A rotary switch handle on a cabinet door needs a fixed base under its lever. Datum: the handle's axis, z out from the door's face, x right, y up.

- Door: 1.5 mm steel with a 20 mm hole on the axis. Two 4.2 tapping screws come from behind at y ±34, reach z 11.4 and also hold a steel plate inside the door.
- A 19 mm shaft turns through the middle.
- A steel lock plate, 40 diameter and 3.04 thick, sits in the base with its front at z 15. Its rim has four half-round notches of 7 diameter, at 31, 121, 211 and 301 degrees from x. It must not turn.
- A 5 mm lock pin drops through that plate at x -14.5, y 0 and needs room behind it.
- The lever sweeps round at z 15.3.

Worst load: someone forces the padlocked lever with 250 N at 150 mm, which is 37.5 N m on the lock plate. Indoors. 600 a year.

Glass-filled polyamide gives a stiff, insulating base, and moulding forms the recess, bosses and keys in one shot.

The base is a shell, 90 in diameter and 15 high, with 3 mm walls. Ninety leaves room for the screw bosses at ±34 inside the rim. The bosses are 9 mm across and stand on the door, so the screws pull straight through them. Their 3.3 holes go 12 deep.

The lock plate lies in a recess 3.04 deep with 0.1 of play all round. Four half-round keys fill its notches. At 37.5 N m each takes 37.5 / (4 × 0.02) = 470 N, about 23 MPa in shear over 6.8 x 3.04. Under the plate the floor is again 3 mm thick, so the walls stay even.

A 24 mm tube round the shaft reaches back to the door, with a 19.5 bore that its draft narrows to 19.3 at the recess. That leaves the shaft 0.15 a side. No other part holds it closer, so a sideways pull on the lever brings the shaft to bear there. A 6 mm hole clears the lock pin.

The model, in CadQuery:

```python
"""Handle base."""

import cadquery as cq

PLATE = 3.04
DRAFT = 1  # degrees, on mouldings
PILOT = {3.5: 2.8, 4.2: 3.3, 4.8: 3.8, 6.3: 4.9}  # holes for tapping screws
ROSE_D, ROSE_H, ROSE_SCREW, HANDLE_WALL = 90, 15, 34, 3
LOCK_Y = 14.5
LOCK_D = 5
LOCK_PLATE_D, LOCK_PLATE_Z, LOCK_KEY_D, LOCK_KEY_ANGLE = 40, ROSE_H - PLATE, 7, 31
COUPLING_D = 19


def turned(corners):
    """Revolves (radius, z) corners about Z."""
    return cq.Workplane("XZ").polyline(corners).close().revolve(360, (0, 0, 0), (0, 1, 0))


def boss(d, start, end):
    """A drafted round boss that hangs from start down to end."""
    return cq.Workplane("YX", origin=(0, 0, start)).circle(d / 2).extrude(start - end, taper=DRAFT)


def hole(x, y, d, height):
    """A drafted round hole from the underside up."""
    return cq.Workplane("XY", origin=(x, y, 0)).circle(d / 2).extrude(height, taper=0.5)


def lock_plate(play=0):
    keys = (
        cq.Workplane("XY", origin=(0, 0, LOCK_PLATE_Z))
        .polarArray(LOCK_PLATE_D / 2, LOCK_KEY_ANGLE, 360, 4)
        .circle(LOCK_KEY_D / 2 - play)
        .extrude(PLATE)
    )
    return (
        cq.Workplane("XY", origin=(0, 0, LOCK_PLATE_Z))
        .circle(LOCK_PLATE_D / 2 + play)
        .extrude(PLATE)
        .cut(keys)
    )


screws, under, bed = [(0, s * ROSE_SCREW) for s in (-1, 1)], ROSE_H - HANDLE_WALL, LOCK_PLATE_Z - HANDLE_WALL

base = (
    turned([(0, 0), (ROSE_D / 2, 0), (ROSE_D / 2 - 0.05, 2.5), (ROSE_D / 2 - 1.5, ROSE_H), (0, ROSE_H)])
    .faces(">Z")
    .edges()
    .fillet(3)
)
base = base.cut(
    turned([(0, 0), (ROSE_D / 2 - HANDLE_WALL, 0), (ROSE_D / 2 - HANDLE_WALL - 1.2, under), (0, under)])
)
base = base.union(boss(LOCK_PLATE_D + 2 * HANDLE_WALL, under, bed))
base = base.union(boss(COUPLING_D + 5, bed, 0))
for x, y in screws:
    base = base.union(boss(9, under, 0).translate((x, y, 0)))

# Rounds the inside corners of the moulding
base = (
    base.edges()
    .filter(lambda e: e.geomType() == "CIRCLE" and abs(e.Center().z - under) < 0.01)
    .fillet(0.75)
)
base = (
    base.edges()
    .filter(lambda e: e.geomType() == "CIRCLE" and abs(e.Center().z - bed) < 0.01 and e.radius() < LOCK_PLATE_D / 2)
    .fillet(0.75)
)

base = base.cut(lock_plate(0.1))
base = base.cut(hole(0, 0, COUPLING_D + 0.5, ROSE_H))
for x, y in screws:
    base = base.cut(hole(x, y, PILOT[4.2], under))
base = base.cut(hole(-LOCK_Y, 0, LOCK_D + 1, ROSE_H))  # clears the lock pin at OFF

result = base
```
